Background: a router cabinet has two inset doors that meet in the middle; this is the left one. 200 a year, and as many mirrored.

Datum: the left side's inner face at the case's front, at mid-height of the opening; u to the right, v up.

- The opening is 335 mm high. The doors meet at u = 249.
- A stock piano hinge, 330 mm long, fills the first 4.5 mm beside the side. Its leaf lies on the door's edge, with screw holes at v = ±30, ±90 and ±150, 10.5 mm behind the front. Leaf 1 mm thick, screws 2.5 x 16 mm.
- The closed door is flush with the front. A magnet holds it at u = 217, v = 155, through a steel striker with two screws 24 mm apart, 20 mm behind the front at its rear face; the striker is 2 mm thick.
- The handle has M4 threads 112 mm apart, one above the other, and is pulled with up to 40 N.
- Damp in winter; must not jam.

Damp decides the material. A solid board this wide would swell by nearly 3 mm over a winter, more than any neat gap, so the door is plywood, routed from sheet and varnished. At 18 mm its inner face lies just where the 2 mm striker needs it.

It measures 243.5 x 331 mm. That leaves 2 mm above and below, and 1 mm at the middle as this door's half of a 2 mm gap.

The handle's two 4.5 mm holes are at u = 192, 56 mm from the free edge. From the hinge pin, the hand then has a lever of 190 mm against the magnet's 215 mm, so 40 N at the handle overcomes 35 N at the magnet.

Six pilots in the hinge edge and two for the striker are 1.8 mm wide and 15 mm deep. The hinge screws reach exactly that far through their leaf. The edge holes are drilled in a jig, so that they match the punched hinge.

The part in OpenSCAD (millimetres):

```openscad
// Left door. Lies with its inner face up, so x is the brief's u, but y runs down: y = -v.

$fn = 96;

LEFT = -1;
CASE_W = 534;
CASE_H = 353;
PLY = 18;
CLEAR = 4.5;
PILOT_DEPTH = 15;
BATTEN = 25;
INNER_W = CASE_W - 2 * PLY;
DOOR_GAP = 2;
KNUCKLE_D = 4.5;
HINGE_PILOT = 1.8;
HINGE_SCREWS = [-150:60:150];  // a stock piano hinge, both leaves punched alike
HINGE_ROW = 10.5;
PULL_SPAN = 112;
PULL_U = 192;
CATCH_X = 32;
STRIKER_SCREWS = [-12, 12];
DOOR_W = (INNER_W - DOOR_GAP) / 2 - KNUCKLE_D;
DOOR_H = CASE_H - PLY - 2 * DOOR_GAP;
DOOR_Z = (CASE_H + PLY) / 2;
BATTEN_Z = CASE_H - BATTEN / 2;
CATCH_U = INNER_W / 2 - CATCH_X;
CATCH_V = BATTEN_Z - DOOR_Z;
side = LEFT;
eps = 0.01;

difference() {
    translate([KNUCKLE_D, -DOOR_H / 2, 0])
        cube([DOOR_W, DOOR_H, PLY]);

    // pull
    for (v = [-PULL_SPAN / 2, PULL_SPAN / 2])
        translate([PULL_U, v, -eps])
            cylinder(d = CLEAR, h = PLY + 2 * eps);

    // catch striker
    for (u = STRIKER_SCREWS)
        translate([CATCH_U + u, side * CATCH_V, PLY - PILOT_DEPTH])
            cylinder(d = HINGE_PILOT, h = PILOT_DEPTH + eps);

    // hinge
    for (v = HINGE_SCREWS)
        translate([KNUCKLE_D - eps, v, HINGE_ROW])
            rotate([0, 90, 0])
                cylinder(d = HINGE_PILOT, h = PILOT_DEPTH + eps);
}
```
